The front doors of a microwave reactor's cabinet lie flush with its frame, and a slit of 3 remains between a door's level edge and the rail. Stray 915 MHz waves must not find an open slit there. We want a strip on the door's face that reaches over the slit and comes down on the rail.

Across the slit, counted from a line on the door where the strip may begin, the door ends at 23 to 24 and the rail starts at 26 to 27; a groove 8 wide opens in the rail's face at 42 to 43. In one place the same strip hangs over a deck instead; there the door ends at 28 and the deck starts at 29, its front edge set back by 18, and the door below starts at 44, with a flange 15 deep along its top.

Along the slit, counted from the hinge line, the door's face starts at 3. On one door another strip begins at 618; on the others, a lip of the neighbouring door reaches in as far as 623.

The strip is knocked by hands and tools, and has no other load. Forty a year.

A slit over 600 long is several times half the 328 mm wavelength, so it could radiate. The strip therefore covers it in one piece.

It is 1.5 mm 5052 sheet, cut by laser, given three bends on the brake and brushed. No special tool is needed for 40 a year.

Across its 42 width it has three zones. A flat foot 12 wide gives room for spot welds on the door. Then comes a ridge 5 high, whose flat top runs from 19 to 29 and so lies over the slit in every position. Last, a slope brings the lip back to the level of the door's face, where its edge meets the rail about 15 beyond the slit. The ridge makes the section 6.5 deep instead of 1.5, so a knock doesn't easily bend the lip away.

It is 615 long, from 3 to 618. There it meets the next strip on one door, and stays 5 clear of the neighbour's lip on the others. The four outer corners are rounded to 2, as hands pass them.

The strip alone covers the slit but doesn't close it. On the rails nothing would press the lip's bare edge down, and at the bottom rail it lands within 0.2 of the groove, so it would touch only here and there. The slope therefore presses on a soft conductive gasket 6 wide and 4 high, which lies on bare metal from 32 to 38, and squeezes it to about 2.6 at its middle. The strip stays unpainted, so that it makes contact there. The gasket may push back with 0.2 N per mm of length at most, which bends the lip up by only about 0.1.

The frame's designer is asked for this gasket on the rails. It must end where the strip ends, as the next strip lies flat on the rail and leaves no room for it. At the deck the lip alone would touch nothing: the deck's edge lies 18 behind it, and a slit of 2 would stay open above the door below, along all 615. So the deck's designer is asked for an aluminium bar along the whole front edge, 10 high and 18 deep, from 31 to 41 across and flush with the frame, screwed on bare metal every 100, with the same gasket on its face. The bar still leaves 3 open above the door below. So the deck's own edge gets the gasket too, under the bar, on bare metal from 42 to 48: that door's flange ends 3 in front of the edge, and squeezes the gasket from 4 to 3.

Each gasket pushes on a door with up to 615 x 0.2 = 123 N, and every door has one at its top and one at its bottom. A magnetic catch of 40 N would let go. The doors' designer is asked for a quarter-turn latch near the top and another near the bottom of each door, each good for 150 N. The slit is closed only when bar, gaskets and latches are all fitted; the model below shows the strip alone.

The part in OpenSCAD (millimetres):

```openscad
// Lap strip. x runs across the slit from the strip's start on the door, and z = 0 is the door's face.
// y = 0 is the middle of its length, 310.5 from the hinge line.
// The slope presses on a conductive gasket, 4 high, that lies on the frame from x = 32 to 38.

$fn = 96;

DOOR_NEAR = 3;
STRIP_T = 1.5;
RIDGE_H = 5;
LAP_W = 42;
LAP_END = 618;
LAP_SECTION = [[0, 0], [12, 0], [19, RIDGE_H], [29, RIDGE_H], [LAP_W, 0]];  // across, height; the lip comes down on the frame
ends = [DOOR_NEAR, LAP_END];

length = ends[1] - ends[0];
bend_r = 1.5 * STRIP_T;  // at mid-thickness
corner_r = 2;
bend_steps = 12;
eps = 0.01;

// mid-thickness line of the sheet
section = [for (p = LAP_SECTION) p + [0, STRIP_T / 2]];
last = len(section) - 1;

// direction of the section's leg i, and the normal to a direction
function heading(i) =
    let (d = section[i + 1] - section[i]) atan2(d[1], d[0]);
function normal(a) = [-sin(a), cos(a)];

// bend at point i, drawn at a distance d from the middle line
function bend(i, d) =
    let (
        a = heading(i - 1),
        turn = heading(i) - a,
        r = sign(turn) * bend_r,
        centre = section[i] + r / cos(turn / 2) * normal(a + turn / 2)
    )
    [for (k = [0 : bend_steps]) centre - (r - d) * normal(a + turn * k / bend_steps)];

// one face of the sheet, from end to end
function side(d) = concat(
    [section[0] + d * normal(heading(0))],
    [for (i = [1 : last - 1]) each bend(i, d)],
    [section[last] + d * normal(heading(last - 1))]
);

module profile() {
    top = side(STRIP_T / 2);
    bottom = side(-STRIP_T / 2);
    polygon(concat(bottom, [for (i = [len(top) - 1 : -1 : 0]) top[i]]));
}

// what a rounded corner at the origin loses, through the thickness
module corner_cut() {
    translate([-corner_r, -corner_r, 0])
        linear_extrude(height = 2 * STRIP_T, center = true)
            difference() {
                square(corner_r + eps);
                circle(r = corner_r);
            }
}

difference() {
    rotate([90, 0, 0])
        linear_extrude(height = length, center = true)
            profile();

    // each edge's point and outward direction
    for (edge = [[section[0], heading(0) + 180], [section[last], heading(last - 1)]])
        for (m = [0, 1])
            mirror([0, m, 0])
                translate([edge[0][0], length / 2, edge[0][1]])
                    rotate([0, -edge[1], 0])
                        corner_cut();
}
```
